- A fixed rod across a toy's legs. Its two ends guide the heels of the moving feet.
- Datum: the middle of the toy's width; the same on both sides.
- Clockwork plates: inner faces 13.8 mm out, 0.5 mm thick, each with a 1.6 mm hole. The second plate is riveted on after the rod is in place.
- Feet: each has a slot 1.7 mm wide in its inner wall, which lies from 18.95 to 19.2 mm out and can drift 0.6 mm further. The wall slides and rocks on the rod at up to 140 cycles a minute. Behind it the foot is hollow.
- The rod must not leave either slot, or slip out sideways.
- If a child holds a heel while the toy is wound, one end takes 13 N across.
- Dry rooms; 50,000 a year.

The plates go on one after the other, so the rod can be trapped between them with no clip or rivet. Its middle is 2.2 mm thick and 27.3 mm long, which leaves 0.15 mm to each plate. Its ends are 1.5 mm thick and pass through the holes.

The rod is 44 mm long. Each end reaches 22 mm out, 2.8 mm past the foot's wall, so it stays in the slot when the foot drifts 0.6 mm.

In the held-heel case, 13 N act 5.4 mm from the plate: 13 × 5.4 / 0.33 mm³ = 210 MPa, which the cold-worked end carries. Cold heading suits the shape: 2.2 mm C10C wire is cut, and both ends are extruded in three blows, to 1.94, 1.7 and 1.5 mm, with 0.3 mm chamfers to find the holes. The ends lose 54% of their section, and the wire between the dies would swell if one blow took much over 30%; each of the three takes about 23%. The steel stays plain, since the toy is used in dry rooms.

CAD program (build123d, mm):

```python
"""Heel rod."""

from build123d import *

ROD_D = 1.5
ROD_WAIST_D = 2.2
ROD_END_X = 22
PLATE_X = 13.8
END_PLAY = 0.15
LEAD_IN = 0.3
SHOULDER_X = PLATE_X - END_PLAY


def turned(steps, start):
    """A round piece along Z from start: (diameter, length) of each step."""
    with BuildPart() as piece:
        for diameter, length in steps:
            with Locations((0, 0, start)):
                Cylinder(diameter / 2, length, align=(Align.CENTER, Align.CENTER, Align.MIN))
            start += length
    return piece.part


def ends(piece):
    return piece.edges().group_by(Axis.Z)[0] + piece.edges().group_by(Axis.Z)[-1]


with BuildPart() as rod:
    out = ROD_END_X - SHOULDER_X
    add(turned([(ROD_D, out), (ROD_WAIST_D, 2 * SHOULDER_X), (ROD_D, out)], -ROD_END_X))
    chamfer(ends(rod), LEAD_IN)

result = rod.part
```
